- Connects the piston to the eye in the cylinder that raises a demolition machine's first boom.
- Datum: the floor of the piston's recess, 37 mm in diameter and 4 mm deep. An M16 screw comes through it and reaches 24 mm further.
- Seals and guide tape along the way are made for 40 mm diameter.
- The eye's flat foot, 50 × 40 mm, stands 498.5 mm from the datum. It has a centring hole of 12 mm diameter, 5.5 mm deep.
- Loads: 63 kN push, 43 kN pull. The cylinder's pins are 987.5 mm apart at full stroke.
- The rod has no guard against dust and chips.
- 150 a year.

Buckling comes first. Taking the full 987.5 mm as bare 40 mm rod, Euler's load is π² × 210,000 × 125,700 / 987.5² = 267 kN, four times the push. Strength therefore doesn't call for an alloy, and S355 welds readily to the eye. The bar is turned at both ends, ground to 39.9 mm and chromed against grit.

The piston end has a 36.9 mm pilot for the recess, then a 5 mm cone that opens the seals as the rod enters. Its M16 thread is 30 mm deep. In the screw the pull makes 43,000 / 157 = 274 MPa.

At the eye an 11.9 mm stub centres the rod, and a 10 mm bevel round it makes room for a deep weld. Its ring of about 940 mm² carries the pull at 46 MPa.

CAD program (CadQuery, mm):

```python
"""Boom 1 rod."""

import cadquery as cq

PITCH = {4: 0.7, 5: 0.8, 6: 1, 8: 1.25, 10: 1.5, 12: 1.75, 16: 2}
ROD_D = 40
SLIDE_PLAY = 0.1
EYE_NECK = 36
GUARD_NECK = 66
CAP_L = 34
PISTON_L = 32
ROD_SOCKET = 4
ROD_THREAD = 30
SPIGOT = 3
CONE = 5
ROD_PILOT, STUB_D, STUB, ROD_BEVEL = 37, 12, 5, 10  # the rod enters its seals by a pilot and a cone; a stub centres it in its eye, under a bevel seam
PISTON_HOME = EYE_NECK + CAP_L + SPIGOT
RAMS = {"Boom 1": (635.5, 352, EYE_NECK), "Boom 2": (607.5, 352, GUARD_NECK), "Boom 3": (621.5, 377, GUARD_NECK),
        "Tilt": (707, 272, GUARD_NECK), "Leg": (413.5, 197, EYE_NECK)}  # closed length, stroke, neck of the rod's eye


def turned(profile):
    """Revolves a profile of (diameter, height) about the Z axis."""
    return cq.Workplane("XZ").polyline([(d / 2, z) for d, z in profile]).close().revolve(360, (0, 0), (0, 1))


def drill_depth(size, depth):
    return depth + 3 * PITCH[size]


def tapped(size, depth):
    """A blind tapped hole, with the tap drill's run-out and point."""
    core, deep = round(size - PITCH[size], 1), drill_depth(size, depth)
    return turned([(0, 0), (size, 0), (size, depth), (core, depth), (core, deep), (0, deep + 0.3 * core)])


def rod_length(ram):
    closed, _, neck = RAMS[ram]
    return closed - PISTON_HOME - PISTON_L + ROD_SOCKET - neck


ram = "Boom 1"

end = rod_length(ram)
d, pilot, stub = (v - SLIDE_PLAY for v in (ROD_D, ROD_PILOT, STUB_D))
rod = turned([(0, 0), (pilot - 1, 0), (pilot, 0.5), (pilot, ROD_SOCKET), (d, ROD_SOCKET + CONE), (d, end - ROD_BEVEL), (d - 2 * ROD_BEVEL, end),
              (stub, end), (stub, end + STUB - 1), (stub - 2, end + STUB), (0, end + STUB)])
rod = rod.cut(tapped(16, ROD_THREAD))

result = rod
```
